- Reinforces the root of an upright exhaust stack on a small aircraft engine's silencer.
- Datum: the silencer's axis, directly below the stack's centre.
- Silencer: a level cylinder, 48 mm in diameter, with a 1 mm stainless wall. An end seam lies 14 mm along the axis from the stack's centre and must stay free for its own weld.
- Stack: 18 mm in diameter, 1 mm wall, standing 80 mm above the silencer's top; about 40 g.
- Load: engine vibration at up to 125 Hz and its second order, 250 Hz, which rock the stack on its root.
- Hot exhaust, rain, repeated heating.
- Two per aircraft, 400 a year.

A 1 mm stack welded to a 1 mm can would bend at the weld with every shake. A short sleeve round the root adds wall where the bending is greatest and moves the end of the stiff part up the stack.

It is sawn from 304 tube, 21 mm across with a 1.4 mm wall. The 18.2 mm bore slides over the stack with 0.1 mm all round. Using the same kind of steel as its neighbours lets it weld to both and expand with them.

The lower end is saddled to the can's 24 mm radius in a notching jig, so it sits down all round. The top is square, 29 mm above the silencer's axis. That leaves 5 mm of height on the can's crown and about 7 mm at its flanks.

At 10.5 mm radius the collar stops 3.5 mm short of the end seam, which leaves room for both beads.

The model, in build123d:

```python
"""Stack collar. Saddled to the can, whose axis lies along y through the origin."""

from build123d import *

CAN_Z = 62  # the can's axis above the crankshaft's; it drops out of the collar's shape
CAN_D = 48
RIM_D = 21
RIM_WALL = 1.4
STACK_COLLAR_ZS = (CAN_Z + 21, CAN_Z + 29)  # ends of the collar's tube before it is saddled, also from the crankshaft's axis


def bar(start, end, d):
    way = Vector(end) - Vector(start)
    return Solid.make_cylinder(d / 2, way.length, Plane(start, z_dir=way))


def tube(d, bore, length):
    with BuildPart() as piece:
        with BuildSketch():
            Circle(d / 2)
            Circle(bore / 2, mode=Mode.SUBTRACT)
        extrude(amount=length)
    return piece.part


def along_y(d, y0, y1, x=0, z=0):
    return bar((x, y0, z), (x, y1, z), d)


low, high = STACK_COLLAR_ZS
with BuildPart() as collar:
    with Locations((0, 0, low - CAN_Z)):
        add(tube(RIM_D, RIM_D - 2 * RIM_WALL, high - low))
    add(along_y(CAN_D, -RIM_D, RIM_D), mode=Mode.SUBTRACT)

result = collar.part
```
